Behind the pelvis of someone wearing a walking exoskeleton, a row of separate cushions pushes them up out of a chair; we need the soft base that carries those cushions on the metal back plate, 100 a year. Taking heights from the hip axis and widths from the midline, the cushion row is 48 mm wide, runs level 13 mm below the axis out to 72 mm each side, then climbs outward at 55° for another 102 mm, while the flat plate reaches 72 mm out at 25 mm below and 104 mm out between 60 and 175 mm above, and has screw heads flush in its face. The pelvic band behind the plate is lined with 10 mm foam, which starts 108 mm out on each side, from 86 to 174 mm above the axis, and stands 6 mm proud of the plate's face. A back pad begins 176 mm above the axis, the push is 830 N backward at the level row, and the wearer cannot feel pressure.

Everything here is flat, so the base is one piece of 10 mm foam, cut from sheet to its outline. No forming is needed, as the cushions on top give the shape.

The lower edge follows the cushion row: level at 37 mm below the hip axis, flush with the cushions, then up at 55° along their outer edge. The wings reach about 311 mm across and carry the whole of the outer cushions. They extend past the metal plate, so with nothing behind them below the band's liners they can give round the sides of the pelvis.

Above the wings the pad narrows to 212 mm and runs up to 174 mm, leaving 2 mm to the back pad. That covers the plate's edges, 208 mm apart, by 2 mm each, and the screw heads between them. At 232 mm wide, the pad's sides would run 8 mm over the band's liners, and so would the tops of wings that rose above 86 mm; the liners stand 6 mm proud, so the pad could not lie flat and would form a ridge that the wearer would not feel. So the narrow part starts at 85 mm, which leaves 2 mm beside the liners and 1 mm below them, and the outer cushions, which end at 84 mm, stay fully carried. The inner corners are left square, as a rounding there would reach onto the liners. The other corners are rounded at 10 mm; at the top this bares the plate's edges over the pad's last 4 mm, where they lie 10 mm below its face. Whether the foam is firm enough for 830 N without bottoming has to be tested.

The model, in FreeCAD:

```python
"""Seat pad."""

import math
import FreeCAD as App
import Part
from FreeCAD import Vector

SEAT_PAD_T, SEAT_OUTLINE = 10, [(85, -37), (163, 76), (106, 85), (106, 174)]  # one half


def both_halves(half):
    return half + [(-x, y) for x, y in reversed(half)]


def rounded(points, radii=0):
    """A face through corner points, rounded by one radius or by one for each corner."""
    radii = radii if isinstance(radii, (tuple, list)) else [radii] * len(points)
    corners = [Vector(x, y, 0) for x, y in points]
    runs = []
    for i, (corner, radius) in enumerate(zip(corners, radii)):
        back = (corners[i - 1] - corner).normalize()
        onward = (corners[(i + 1) % len(corners)] - corner).normalize()
        half_angle = back.getAngle(onward) / 2
        setback = radius / math.tan(half_angle)
        middle = corner + (back + onward).normalize() * (radius / math.sin(half_angle) - radius)
        runs.append((corner + back * setback, middle, corner + onward * setback, radius))

    edges = []
    for i, (start, middle, end, radius) in enumerate(runs):
        edges.append(Part.LineSegment(runs[i - 1][2], start).toShape())
        if radius:
            edges.append(Part.Arc(start, middle, end).toShape())
    return Part.Face(Part.Wire(edges))


def seat_pad_outline():
    """Its inner corners are square, to stay clear of the band's liners."""
    return rounded(both_halves(SEAT_OUTLINE), (10, 10, 0, 10, 10, 0, 10, 10))


outline = seat_pad_outline()
thick = SEAT_PAD_T

result = outline.extrude(Vector(0, 0, thick))
Part.show(result)
```
